- Base housing of a free-standing robotic lamp. It also forms the fixed outer race of the slew bearing. Datum: slew axis, bench at z = 0.
- Balls: 36 of 6 mm, on a 109.2 mm circle at z 42. The turning disc inside is 111 mm across, its top at z 53.
- Ballast disc, 145.4 mm across, from z 1 to 16; M3 screws come up through it at radius 65, every 90°.
- Rubber pad, 153 mm across, from z 0 to 1, under the ballast and the housing's rim.
- Electronics tray, top at z 35.2; M3 screws at radius 62, bearings 75°, 195° and 315°.
- A tab on the rotor, 10° wide, reaches radius 58 at z 36 to 37.4. It points to 180° at mid-travel and must stop at ±92°.
- At the back: an M12 power socket with 11 mm flats, and a snap-in switch with a 21 × 15 rim and 19.2 × 13 cut-out.
- Loads: 1.65 N·m overturning, 1.75 N·m at the stop.
- Fits a 170 mm circle. Dry room, 10 to 30 °C. Ten a year.

One shell has to be bearing race, cover and chassis, and at ten a year that means a print. It is PLA, printed with the top rim on the bed, so the race needs no support.

The groove is a gothic arch with 4.5 mm flanks that touch each ball above and below its centre. One row therefore resists overturning; that puts about 1.7 N axially on the worst ball.

Below the race the wall is about 3 to 4 mm, measured level. The skirt's 146 mm bore leaves 0.3 mm round the ballast. Four bosses, 9 mm wide, rest on the ballast and are screwed to it; their 8 mm deep holes take heat-set inserts. Three low bosses do the same for the tray.

A recess of 194° (2 × 92 + 10) stops the tab at both ends. Socket and switch sit on flats thinned to 2 mm, in recesses flared at 45° so that no ledge hangs in printing.

The part in CadQuery (millimetres):

```python
"""Dome."""

import math
import cadquery as cq


def polar(radius, angle):
    return radius * math.cos(math.radians(angle)), radius * math.sin(math.radians(angle))


INSERT_HOLE, INSERT_LENGTH, SHORT_INSERT = 4, 6, 4  # M3 heat-set inserts
LEAD_IN = 0.4
SLIP = 0.3  # play of a printed or laser-cut fit
BASE_R = 77
BASE_TOP = 53
BASE_TOP_R = 58
DOME_ARC = 68
DOME_WALL, DOME_BORE_R, DOME_CEILING_R = 3, 73, 67
PAD_T = 1
WEIGHT_T = 15
WEIGHT_TOP = PAD_T + WEIGHT_T
FLOOR_SCREWS = [polar(65, 90 * k) for k in range(4)]
FLOOR_BOSS = 9
PORT_R, PORT_Z, PORT_TILT, PORT_PANEL, PORT_RECESS = 70.3, 27.5, 7, 2, 6.5  # flats for socket and switch at the back
PORT_FLARE, PORT_BACKING = 45, 4  # of each flat's recess, and how far the pad behind it reaches past the flat
SOCKET_BEARING, SWITCH_BEARING = 150, 120
SOCKET_HOLE, SOCKET_FLATS = 12.3, 11.3  # M12 barrel socket 5.5 x 2.5
SWITCH_RIM, SWITCH_CUT, SWITCH_EASE = (21, 15), (19.2, 13), 0.2  # 21 x 15 snap-in rocker; a panel over 1.5 eases the length
BALL_D = 6
BALL_CIRCLE = 54.6
BALL_Z = 42
RACE_R, RACE_PLAY = 4.5, 0.03  # each flank's radius, and its air to the ball
RACE_GAP = 1.4  # from the ball circle to each land
OUTER_LAND = BALL_CIRCLE + RACE_GAP
RACE_BOTTOM = 36
TABLE_T = 6.4
TABLE_UNDER = BASE_TOP - TABLE_T
SLEW_STOP = 92  # each way
STOP_TAB_R, STOP_TAB_H, STOP_TAB_ARC = 58, 1.4, 10  # at the back of the race ring; it runs in a recess of the dome
STANDARD = dict(ear_t=2.5, up=10, boss_h=1.6, spline_h=3.8)  # 25-tooth spline
HORN_WEB = 1.2
SPLINE_AIR = 0.3  # over the slew servo's spline, so that the balls carry the arm
SLEW_SERVO_Z = TABLE_UNDER - HORN_WEB - SPLINE_AIR - STANDARD["spline_h"] - STANDARD["boss_h"] - STANDARD["up"]
TRAY_T = 3
TRAY_Z = SLEW_SERVO_Z + STANDARD["ear_t"]
TRAY_TOP = TRAY_Z + TRAY_T
TRAY_CIRCLE, TRAY_BEARINGS, TRAY_BOSS = 62, (75, 195, 315), 7
TRAY_SCREWS = [polar(TRAY_CIRCLE, bearing) for bearing in TRAY_BEARINGS]


def flank(outward, upward, root=0):
    """One flank of a ball race as (r, z): at its root, where the ball bears, and at its land."""
    contact = (BALL_D / 2 + RACE_PLAY) / math.sqrt(2)
    behind = RACE_R / math.sqrt(2) - contact

    def reach(across):
        return math.sqrt(RACE_R**2 - (across + behind) ** 2) - behind

    return [(BALL_CIRCLE + outward * r, BALL_Z + upward * z) for r, z in ((reach(root), root), (contact, contact), (RACE_GAP, reach(RACE_GAP)))]


def port(bearing):
    """On a flat at the back of the dome, z outward."""
    tilt = math.radians(PORT_TILT)
    return cq.Plane(
        origin=(*polar(PORT_R, bearing), PORT_Z),
        xDir=(*polar(1, bearing + 90), 0),
        normal=(*polar(math.cos(tilt), bearing), math.sin(tilt)),
    )


def rounded_rect(workplane, width, height, radius):
    return workplane.rect(width - 2 * radius, height - 2 * radius).offset2D(radius)


inside = DOME_BORE_R
upper, lower = flank(1, 1), flank(1, -1)
dome = (
    cq.Workplane("XZ")
    .moveTo(BASE_R, PAD_T)
    .radiusArc((BASE_TOP_R, BASE_TOP), -DOME_ARC)
    .lineTo(OUTER_LAND, BASE_TOP)
    .lineTo(*upper[2])
    .threePointArc(upper[1], upper[0])  # outer race
    .threePointArc(lower[1], lower[2])
    .lineTo(OUTER_LAND, RACE_BOTTOM + LEAD_IN)
    .lineTo(OUTER_LAND + LEAD_IN, RACE_BOTTOM)
    .lineTo(DOME_CEILING_R, RACE_BOTTOM)
    .radiusArc((inside, WEIGHT_TOP), DOME_ARC - DOME_WALL)
    .lineTo(inside, PAD_T + 2 * LEAD_IN)  # the weight's seat
    .lineTo(inside + 2 * LEAD_IN, PAD_T)
    .close()
    .revolve(360, (0, 0, 0), (0, 1, 0))
)

# the ends of this recess are the slew's stops
half_arc = SLEW_STOP + STOP_TAB_ARC / 2
stop_recess = (
    cq.Workplane("XY", origin=(0, 0, RACE_BOTTOM))
    .lineTo(*polar(STOP_TAB_R + SLIP, 180 - half_arc))
    .threePointArc(polar(STOP_TAB_R + SLIP, 180), polar(STOP_TAB_R + SLIP, 180 + half_arc))
    .close()
    .extrude(STOP_TAB_H + SLIP)
)
dome = dome.cut(stop_recess)

# for the tray's screws
tray_bosses = cq.Workplane("XY", origin=(0, 0, TRAY_TOP)).pushPoints(TRAY_SCREWS).circle(TRAY_BOSS / 2).extrude(RACE_BOTTOM - TRAY_TOP)
tray_holes = cq.Workplane("XY", origin=(0, 0, TRAY_TOP)).pushPoints(TRAY_SCREWS).circle(INSERT_HOLE / 2).extrude(SHORT_INSERT + 2)
dome = dome.union(tray_bosses).cut(tray_holes)

# for the weight's screws
start = FLOOR_SCREWS[0][0] - FLOOR_BOSS / 2
boss = (
    cq.Workplane("XZ")
    .polyline([(start, WEIGHT_TOP), (inside + 1, WEIGHT_TOP), (inside - 1, PORT_Z), (DOME_CEILING_R + 1, RACE_BOTTOM + 1), (start, RACE_BOTTOM + 1)])
    .close()
    .extrude(FLOOR_BOSS / 2, both=True)
    .cut(cq.Workplane("XY", origin=(0, 0, WEIGHT_TOP)).pushPoints(FLOOR_SCREWS[:1]).circle(INSERT_HOLE / 2).extrude(INSERT_LENGTH + 2))
)
for k in range(len(FLOOR_SCREWS)):
    dome = dome.union(boss.rotate((0, 0, 0), (0, 0, 1), 90 * k))

under_skin = (
    cq.Workplane("XZ")
    .moveTo(BASE_R - 1, PAD_T)
    .radiusArc((BASE_TOP_R - 1, BASE_TOP), -DOME_ARC)
    .lineTo(0, BASE_TOP)
    .lineTo(0, PAD_T)
    .close()
    .revolve(360, (0, 0, 0), (0, 1, 0))
    .cut(cq.Workplane("XY").circle(BASE_R + 1).extrude(WEIGHT_TOP))  # the pads behind the flats end on the weight
)
socket_hole = cq.Sketch().circle(SOCKET_HOLE / 2).rect(SOCKET_HOLE + 1, SOCKET_FLATS, mode="i")
switch_hole = cq.Sketch().rect(SWITCH_CUT[0] + SWITCH_EASE, SWITCH_CUT[1])
for bearing, (wide, high), hole in ((SOCKET_BEARING, (16, 16), socket_hole), (SWITCH_BEARING, (SWITCH_RIM[0] + 1, SWITCH_RIM[1] + 1), switch_hole)):
    flat = cq.Workplane(port(bearing))
    panel_back = cq.Workplane(port(bearing)).workplane(offset=-PORT_PANEL)
    pad = (
        rounded_rect(panel_back, wide + 2 * PORT_BACKING, high + 2 * PORT_BACKING, 2)
        .extrude(PORT_PANEL + DOME_WALL)
        .intersect(under_skin)
    )
    recess = rounded_rect(flat, wide, high, 1).extrude(PORT_RECESS, taper=-PORT_FLARE)  # flared, so that no ledge overhangs in printing
    clearance = rounded_rect(panel_back, wide + 2, high, 2).extrude(-DOME_WALL)
    opening = flat.placeSketch(hole).extrude(-PORT_PANEL)
    dome = dome.union(pad).cut(recess).cut(clearance).cut(opening)

result = dome
```
